On the moving end of a vacuum interrupter, this part centres and catches the plastic guide that is pushed in last. It stands on the steel end cap, whose outer face is the datum and is flat out to 60 mm diameter. The guide's skirt is 42.75 mm across near its top, with snap barbs 44 mm across that end at 15.75 mm and need a lip to spring under. Above 18 mm the space belongs to the breaker's bracket. The load is light: side forces from the stem, and pulls on the guide in handling. It goes on the cap before two furnace runs at up to 870 °C, next to a conductor carrying up to 25 kA. We make 30,000 units a year, with one in each.

It has to survive the furnace and stay non-magnetic next to the current, so it is 304L, in 0.8 mm sheet because the load is light. An inverted drawn cup gives the wall and the lip in one piece.

The cup is 56 mm across, which keeps its rim on the cap's flat, and 17 mm high, below the bracket. A 43 mm hole in its top centres the skirt with 0.25 mm of play and catches the barbs by 0.5 mm on each side. The lip's underside lies at 16.2 mm, so the barbs pass it by 0.45 mm and are sure to spring out.

The blank is about 1.5 times the cup's width, so one draw is enough, with a 2.4 mm corner. The rim is laser-welded to the cap before the furnace, and the outside is polished afterwards.

CAD program (CadQuery, mm):

```python
"""Collar, drawn upside down: its lip is on z = 0, and the rim that stands on the end cap is at z = 17."""

import cadquery as cq

COLLAR_D, COLLAR_H, COLLAR_T, COLLAR_R, COLLAR_HOLE = 56, 17, 0.8, 2.4, 43


def drawn_cup(d, h, t, r):
    """A cup of sheet, its floor on z = 0."""
    return (
        cq.Workplane("XY")
        .circle(d / 2)
        .extrude(h)
        .faces("<Z")
        .edges()
        .fillet(r)
        .faces(">Z")
        .shell(-t)
    )


collar = (
    drawn_cup(COLLAR_D, COLLAR_H, COLLAR_T, COLLAR_R)
    .faces("<Z")
    .workplane()
    .hole(COLLAR_HOLE)
)

result = collar
```
